The fixed foot of a robot arm that hangs from a steel pad. Origin: centre of the pad face; Z points away from the pad, X forward. 200 a year.

- Pad: milled seat, 350 mm wide in X between rims 5 mm high; M16 threads at (±145, ±145); 8 mm dowels at (−112, −160) and (112, 160).
- Turning reducer: its fixed hub, 200 mm in diameter, seats at Z 247 with nine M12 threads on a 140 circle. Its 260 mm case turns from Z 252 up.
- Cable pipe on the axis: 65 mm, with a 74 mm collar between Z 242 and 247.
- Connector plate, 230 × 150, at X −205, centred on Z 105: six M5 screws at Y 0 and ±107, Z 38 and 172. Cables run from it to the pipe, past a clamp with M8 stud and an M5 earth screw.
- End-stop block on Z 214: M16 at (−165, ±42), 12 mm pins at (−165, ±18). A crash pushes it sideways with 40 kN, 98 mm above its seat.
- Load: 270 kg hanging, 3,060 N m tilting.
- Our boring head stops at 100 mm.

The cables need a hollow part that is open toward the pad, while the tilting moment needs a closed, stiff wall. A sand-cast iron bell gives both, and its weight does no harm on a link that never moves. The walls are about 23 mm thick on their flats and rise from a 343 mm square foot to a roof 23 mm thick under the reducer.

Tilting is worst with the arm over a corner: it puts 3,060 / 0.41 = 7.5 kN on one M16 at the foot, and the weight adds 0.7 kN, which is little for that size.

The stop is the harder case. 40 kN at 98 mm pulls one block screw with about 40 kN, so a solid buttress stands under the block and takes threads 31 mm deep. The rear wall grows into a flat frame for the connector plate, with a 202 × 120 mm window for the wiring.

The 200 mm pilot is beyond the boring head and is jig ground. It is only 3 mm deep, enough to centre the hub.

The part in CadQuery (millimetres):

```python
"""Base."""

import math
import cadquery as cq

LEAD_IN = 0.5
MARK_D, MARK_DEEP = 4, 7  # zero marks: at 0 degrees a hole in each link lines up across the joint, and takes the mastering gauge
PITCH = {5: 0.8, 8: 1.25, 16: 2}
CLEAR = {12: 13.5, 16: 18}
BASE_SIDE, BASE_FOOT, BASE_HIGH, BASE_WALL, BASE_ROOF, BASE_BOLT, BASE_BOLT_SEAT = 343, 28, 250, 22, 226, 145, 25
PANEL_X = -205
PANEL_Z = 105
PANEL_WIDE = 230
PANEL_HIGH = 150
J1_STOP_OUT = 165
BLOCK_SEAT = 214
BLOCK_HALF = 56
BLOCK_THICK = 30
PIPE_D = 65
PIPE_COLLAR = 74
PIPE_FROM = 242
J1_CARRIER = 200
J1_SEAT = 247


def ring(pcd, count):
    angles = [2 * math.pi * k / count for k in range(count)]
    return [(pcd / 2 * math.cos(a), pcd / 2 * math.sin(a)) for a in angles]


def corners4(u, v):
    return [(a * u, b * v) for a in (-1, 1) for b in (-1, 1)]


def blend(rows):
    """A ruled loft through rounded squares (z, side, radius)."""
    sections = [
        cq.Sketch().rect(side, side).vertices().fillet(r).moved(cq.Location(cq.Vector(0, 0, z)))
        for z, side, r in rows
    ]
    return cq.Workplane("XY").placeSketch(*sections).loft(ruled=True)


def bored(z0, z1, d, at):
    """Plain round cutters between two heights."""
    return cq.Workplane("XY", origin=(0, 0, z0)).pushPoints(at).circle(d / 2).extrude(z1 - z0)


def blind(plane, at, d, depth, pilot, deep):
    """Blind holes with the drill's point left at the bottom of the pilot hole."""
    tool = (
        cq.Workplane("XZ")
        .polyline([
            (0, 0), (d / 2, 0), (d / 2, -depth), (pilot / 2, -depth), (pilot / 2, -deep),
            (0, -deep - pilot / 2 * math.tan(math.radians(20))),
        ])
        .close()
        .revolve(360, (0, 0, 0), (0, 1, 0))
        .val()
    )
    return cq.Workplane(plane).pushPoints(at).eachpoint(lambda loc: tool.moved(loc), True)


def tapped(plane, at, d, depth):
    return blind(plane, at, d, depth, {8: 6.8}.get(d, d - PITCH[d]), depth + 2 * PITCH[d])


def reamed(plane, at, d, depth):
    return blind(plane, at, d, depth, d - 0.2, depth + 0.5)


BASE_BOLTS, BASE_PINS = corners4(BASE_BOLT, BASE_BOLT), corners4(112, 160)
J1_CARRIER_BOLTS = ring(140, 9)
PANEL_SCREWS = [(y, s * (PANEL_HIGH / 2 - 8)) for y in (8 - PANEL_WIDE / 2, 0, PANEL_WIDE / 2 - 8) for s in (-1, 1)]
PANEL = cq.Plane(origin=(PANEL_X, 0, PANEL_Z), xDir=(0, -1, 0), normal=(-1, 0, 0))
BLOCK_SCREWS = [(-J1_STOP_OUT, s * (BLOCK_HALF - 14)) for s in (-1, 1)]
BLOCK_DOWELS = [(-J1_STOP_OUT, s * 18) for s in (-1, 1)]
BLOCK_PIN_SUNK = 13
BUTTRESS_BACK = -J1_STOP_OUT - BLOCK_THICK / 2 - 6
CLAMP_Y, CLAMP_Z = -108, 84
BASE_CLAMP = cq.Plane(origin=(0, CLAMP_Y, CLAMP_Z), xDir=(1, 0, 0), normal=(0, 0, -1))
EARTH_AT = (-48, -84)
EARTH_SCREW = cq.Plane(origin=(*EARTH_AT, BASE_ROOF), xDir=(1, 0, 0), normal=(0, 0, -1))
BLOCK = cq.Plane(origin=(0, 0, BLOCK_SEAT), xDir=(1, 0, 0), normal=(0, 0, 1))
ZERO_MARK = cq.Plane(origin=(BUTTRESS_BACK - 1, 0, BLOCK_SEAT - 10), xDir=(0, -1, 0), normal=(-1, 0, 0))


def base_casting():
    foot = (
        cq.Workplane("XY")
        .box(BASE_SIDE, BASE_SIDE, BASE_FOOT, centered=(True, True, False))
        .edges("|Z").fillet(24)
    )
    body = blend([(BASE_FOOT, 318, 105), (BASE_ROOF + 8, 282, 134), (BASE_HIGH, 262, 126)])
    base = (
        foot.union(body)
        .edges(cq.selectors.BoxSelector((-165, -165, BASE_FOOT - 1), (165, 165, BASE_FOOT + 1), boundingbox=True))
        .fillet(6)
    )

    panel = (
        cq.Workplane("YZ", origin=(PANEL_X, 0, PANEL_Z))
        .rect(PANEL_WIDE, PANEL_HIGH)
        .extrude(-60 - PANEL_X)
        .edges("|X").fillet(10)
    )
    sill = cq.Workplane("YZ", origin=(-165, 0, 30)).rect(210, 20).extrude(105)
    # under J1's stop
    buttress_from = PANEL_Z + PANEL_HIGH / 2 - 5
    buttress = (
        cq.Workplane("XY", origin=((BUTTRESS_BACK - 100) / 2, 0, buttress_from))
        .rect(-100 - BUTTRESS_BACK, 2 * (BLOCK_HALF + 5))
        .extrude(BLOCK_SEAT - buttress_from)
        .edges("|Z").fillet(10)
    )
    base = base.union(panel).union(sill).union(buttress)

    cavity = blend([(0, 322 - 2 * BASE_WALL, 90), (BASE_ROOF - 2, 282 - 2 * BASE_WALL, 134 - BASE_WALL)])
    base = (
        base.cut(cavity)
        .edges(cq.selectors.BoxSelector((-150, -150, BASE_ROOF - 3), (150, 150, BASE_ROOF - 1), boundingbox=True))
        .fillet(8)
    )

    window = (
        cq.Workplane("YZ", origin=(PANEL_X, 0, PANEL_Z))
        .rect(PANEL_WIDE - 28, PANEL_HIGH - 30)
        .extrude(-50 - PANEL_X)
        .edges("|X").fillet(6)
    )
    front = CLAMP_Y + 11
    ledge = (
        cq.Workplane("YZ", origin=(-13, 0, 0))
        .polyline([(-140, CLAMP_Z), (front, CLAMP_Z), (front, CLAMP_Z + 24), (-140, CLAMP_Z + 80)])
        .close()
        .extrude(26)
        .edges(cq.selectors.NearestToPointSelector((0, front, CLAMP_Z))).fillet(3)
        .edges("|X").edges(cq.selectors.NearestToPointSelector((0, front, CLAMP_Z + 24))).fillet(10)
    )
    return base.cut(window).union(ledge)


# The J1 carrier's seat, the pipe collar's seat and the pipe's bore
carrier_r, collar_r, pipe_r = J1_CARRIER / 2, PIPE_COLLAR / 2, PIPE_D / 2 + 1
centre_bore = (
    cq.Workplane("XZ")
    .polyline([
        (0, BASE_HIGH),
        (carrier_r + LEAD_IN, BASE_HIGH),
        (carrier_r, BASE_HIGH - LEAD_IN),
        (carrier_r, J1_SEAT),
        (collar_r + LEAD_IN, J1_SEAT),
        (collar_r, J1_SEAT - LEAD_IN),
        (collar_r, PIPE_FROM),
        (pipe_r, PIPE_FROM),
        (pipe_r, BASE_ROOF - 2),
        (0, BASE_ROOF - 2),
    ])
    .close()
    .revolve(360, (0, 0, 0), (0, 1, 0))
)

# Edges where a cut runs out into the cast skin are tumbled, or on the large castings broken by hand, before paint; drawn sharp
result = (
    base_casting()
    .cut(bored(0, BASE_FOOT, 8.1, BASE_PINS))
    .cut(bored(BASE_ROOF - 2, BASE_ROOF, 22, J1_CARRIER_BOLTS))
    .cut(bored(0, BASE_FOOT, CLEAR[16], BASE_BOLTS))
    .cut(tapped(BASE_CLAMP, [(0, 0)], 8, 12))
    .cut(bored(BASE_ROOF - 2, BASE_ROOF, 22, [EARTH_AT]))
    .cut(tapped(EARTH_SCREW, [(0, 0)], 5, 13))
    .cut(centre_bore)
    .cut(bored(BASE_ROOF, J1_SEAT, CLEAR[12], J1_CARRIER_BOLTS))
    .cut(bored(BASE_BOLT_SEAT, BASE_FOOT, 34, BASE_BOLTS))
    .cut(tapped(BLOCK, BLOCK_SCREWS, 16, 31))
    .cut(reamed(BLOCK, BLOCK_DOWELS, 12, BLOCK_PIN_SUNK))
    .cut(tapped(PANEL, PANEL_SCREWS, 5, 12))
    .cut(reamed(ZERO_MARK, [(0, 0)], MARK_D, MARK_DEEP))
)
```
